A turning nut in the icing head is held between two 6900 ball bearings (10 × 22 × 6 mm, inner ring 13.8 mm outside). One bearing sits in each of two facing MDF plates. The wood alone would wear and let the bearings lean, so please design a seat to go between bearing and plate: two per machine, 100 a year.

Each plate has a 26 mm recess, 8 mm deep, with an 18 mm hole on through it. A threaded rod passes along the axis. The bearing's open side must end level with the plate's face, since the nut's shoulder runs right against its inner ring.

Axial load is 195 N in work and 410 N at worst, always into the plate. The two bearings have to line up with each other, although the plates are routed separately. Nothing that stands still may touch the inner ring.

The seat has to spread the bearing's thrust over more wood and give it a true bore. A turned aluminium cup does both, with seat and outside cut in one chucking so that they run true to each other.

It fills the recess's depth of 8 mm: 6 mm for the bearing, which then ends level with the plate, and a 2 mm floor. The floor has an 18 mm hole, well outside the 13.8 mm inner ring, so only the outer ring rests on it.

Under the floor about 225 mm² bears on the MDF. At 410 N that is 1.8 MPa. The bearing's outer ring alone would cover about 126 mm² and press with 3.3 MPa.

The seat is 21.985 mm, a light press on the 22 mm ring. The outside is 25.7 mm, deliberately 0.3 mm under the recess: the cup is bonded, and while the glue is soft it can move until both bearings share one axis. Chamfers of 0.5 mm lead in the cup and the bearing.

The model, in CadQuery:

```python
"""Thrust cup. Its rim, at z = 0, lies flush with the plate; its floor touches only the bearing's outer ring."""

import cadquery as cq

LEAD_IN = 0.5
B6900 = (10, 13.8, 22, 6)
GLUE_GAP = 0.3  # a bonded part is that much under its hole, so that it lines up with its rod or screw before the epoxy sets
N7 = 0.015
RETAINER_BORE = 18
THRUST_D, THRUST_L = 26, 8  # cups for the drive nut's bearings


def turned(profile):
    """A half section, from (radius, z) points, revolved about z."""
    return cq.Workplane("XZ").polyline(profile).close().revolve(360, (0, 0), (0, 1))


r, seat, bore, width, c = (THRUST_D - GLUE_GAP) / 2, (B6900[2] - N7) / 2, RETAINER_BORE / 2, B6900[3], LEAD_IN
socket = turned([(bore, -THRUST_L), (r - c, -THRUST_L), (r, c - THRUST_L), (r, 0), (seat + c, 0), (seat, -c), (seat, -width), (bore, -width)])

result = socket
```
